- Middle upright of a three-limb transformer core, inside the coils of the middle phase.
- It meets the upper and lower yokes at their mid-length. Each yoke is 140 mm wide and must also pass flux from one outer limb to the other.
- Yoke centre lines: 775 mm apart, which leaves a 635 mm window.
- The joints are laced sheet by sheet, and the upper yoke comes out again when coils are changed.
- Depth: the core fills the 200 mm between front and rear clamps, less a 10 mm packing on each side.
- Coil bore: 164 mm wide, with end arcs of 82 mm radius centred 27 mm in front of the core's mid-plane and 35 mm behind it. A flat cuts the rear arc off 109 mm behind the mid-plane.
- Flux: set by 7.7 V per turn at 50 Hz.
- 300 a year.

What sets this limb apart is its ends: they must join each yoke without cutting it in two. Every strip therefore ends in a 90° point that reaches the yoke's centre line. The other half of the yoke's width runs on past it, less up to 9 mm where the joint is shifted.

- **Lengths:** 775 mm from tip to tip in every packet. The widest strips have 635 mm sides, equal to the window.
- **Grain:** the material is 0.3 mm grain-oriented sheet, which carries flux best lengthwise. The point's two 45° flanks let flux turn left or right with little travel across the grain.
- **Step-lap:** strips sit in seven places, 3 mm apart lengthwise, and change place at every second sheet or sooner, so that sheets beside each joint bridge it. Books 3 to 9 mm thick would be fewer to lace, but inside each the joints of 10 to 30 sheets would line up with nothing to bridge them. The stack's 576 sheets lie in 294 books: two sheets in each, but for twelve single ones that make up the packets' depths.
- **Matching pieces:** the designers of the yokes and outer limbs are asked for the same order, with 76, 20, 13, 15, 11, 7 and 5 books in the packets from the mid-plane outward. That is 21 full cycles of seven places in each half, so one pattern of yoke serves top and bottom, and one of outer limb left and right, when turned.
- **Section:** seven widths, 140 to 60 mm, build a 180 mm deep stack whose corners follow the bore's arcs. Its net 214 cm² runs at 7.7 / (4.44 × 50 × 0.0214) = 1.62 T.

The strips are mitre cut, stacked and painted.

The part in FreeCAD (millimetres):

```python
"""Centre limb."""

import FreeCAD as App
import Part
from FreeCAD import Vector

STEPS = ((140, 47), (130, 59), (120, 67), (105, 76), (90, 83), (75, 87), (60, 90))
CORE_W = STEPS[0][0]
# Books of one or two sheets; each half of the stack holds full cycles, so that yokes and outer limbs match when turned
LAP_STEPS, LAP, BOOKS = 7, 3, (76, 20, 13, 15, 11, 7, 5)  # step-lap: places in a cycle, shift between two, books of strips in each packet
WINDOW = 635
LIMB_L = WINDOW + CORE_W  # between the yokes' centre lines


def books():
    """The books of strips from the front of the core to its rear, as (y of the rear face, thickness, width, shift along the strip)."""
    faces = [0, *(half for _, half in STEPS)]
    rear = [(inner + (k + 1) * (outer - inner) / count, (outer - inner) / count, width)
            for inner, (width, outer), count in zip(faces, STEPS, BOOKS) for k in range(count)]
    front = [(thickness - y, thickness, width) for y, thickness, width in reversed(rear)]
    return [(*book, (k % LAP_STEPS - LAP_STEPS // 2) * LAP) for k, book in enumerate(front + rear)]


outline = lambda w, s: [(0, s), (w, s + w), (w, s + LIMB_L - w), (0, s + LIMB_L), (-w, s + LIMB_L - w), (-w, s + w)]

stack = []
for y, thickness, width, shift in books():
    points = [Vector(x, y, z) for x, z in outline(width / 2, shift)]
    face = Part.Face(Part.makePolygon(points + points[:1]))
    stack.append(face.extrude(Vector(0, -thickness, 0)))

result = stack[0].multiFuse(stack[1:]).removeSplitter()
Part.show(result)
```
